Two steel hubs face each other 3.0 mm apart, one on a motor's shaft and one on its encoder's spindle, with axes up to about 0.1 mm out of line. This piece passes the turning between them. Each hub is 4 thick and has two slots 4 wide, from radius 8 out through its rim at 15; one hub's slots stand at right angles to the other's. Slot flanks are true to 0.01 each. The encoder reads 131,072 counts a turn, so no backlash is allowed, and each drive point must pass 1.7 N at up to 3000 rpm. It runs at up to 98 °C, and 20,000 are built a year.

Plain tenons need clearance to slide, and 0.01 of it at radius 12 is already some 17 counts. So each tenon is split: a stiff post 1.87 thick runs on one flank, and a leaf 1.05 thick presses on the other. The leaf's bead stands 0.07 over the slot's width. With 0.04 of error in the tenon and 0.02 in the slot, 0.01 of bend still remains, so there is no play at rest. The force is estimated at 3 N at the full 0.07, above the 1.7 N asked; at 0.01 it is only about 0.4 N, and a hard start can flex the leaf. This is to be tested.

The disc is 29 across and 2.2 thick, which leaves 0.4 to each hub. Two tenons stand on each face at right angles, 3.6 high, with tips bevelled to find the slots.

PPSU keeps its spring at 98 °C, where acetal would creep. It is injection-moulded, parted in the middle plane. Each bead stands 0.15 proud of its leaf, which can give way only into the slit, and there the mould's own blade stands. So the mould must first draw its four blades by the tenons' full 3.6; then the leaves spring aside to free their beads. A mould that only parts would shear the beads off or jam.

The model, in CadQuery:

```python
"""Coupling slider."""

import cadquery as cq

DRAFT = 1
FORK_W = 4
SLIDER_D = 29
SLIDER_BORE = 12
SLIDER_T = 2.2
TENON_AT, TENON_L, TENON_H, TENON_LEAD = 12.2, 3.6, 3.6, 0.5
LEAF_T, LEAF_SLIT, LEAF_BEAD, LEAF_PRELOAD = 1.05, 1, 0.15, 0.07  # each leaf presses with 3 N; the encoder's inertia asks 1.7 at full torque


def half_section(points):
    """A section of (radius, z), to be revolved about Z."""
    return cq.Workplane("XZ").polyline(points).close()


def tenon_section():
    """A stiff post, and a leaf whose bead presses it against the fork's flank: it slides lightly and has no backlash, hot or cold."""
    flank, bead = -FORK_W / 2, FORK_W / 2 + LEAF_PRELOAD
    back, crest = bead - LEAF_BEAD, TENON_H - TENON_LEAD
    slit, post = back - LEAF_T, back - LEAF_T - LEAF_SLIT
    return (
        cq.Workplane("YZ")
        .polyline([(flank, 0), (post, 0), (post - 0.05, TENON_H), (flank + TENON_LEAD, TENON_H), (flank, crest)])
        .close()
        .polyline([(slit, 0), (back, 0), (back, crest - 0.8), (bead, crest - 0.3), (bead, crest), (bead - TENON_LEAD, TENON_H), (slit + 0.05, TENON_H)])
        .close()
    )


tenon = (
    tenon_section()
    .extrude(TENON_L / 2, both=True)
    .intersect(cq.Workplane("XY").rect(TENON_L, 2 * FORK_W).extrude(TENON_H, taper=DRAFT))
)

slider = half_section([(SLIDER_BORE / 2, 0), (SLIDER_BORE / 2 + 0.05, SLIDER_T / 2), (SLIDER_D / 2 - 0.05, SLIDER_T / 2), (SLIDER_D / 2, 0),
                       (SLIDER_D / 2 - 0.05, -SLIDER_T / 2), (SLIDER_BORE / 2 + 0.05, -SLIDER_T / 2)]).revolve(360, (0, 0, 0), (0, 1, 0))
for x in (TENON_AT, -TENON_AT):  # a pair of tenons on each face, at right angles
    upper = tenon.translate((x, 0, SLIDER_T / 2))
    lower = upper.rotate((0, 0, 0), (1, 0, 0), 180).rotate((0, 0, 0), (0, 0, 1), 90)
    slider = slider.union(upper).union(lower)

result = slider
```
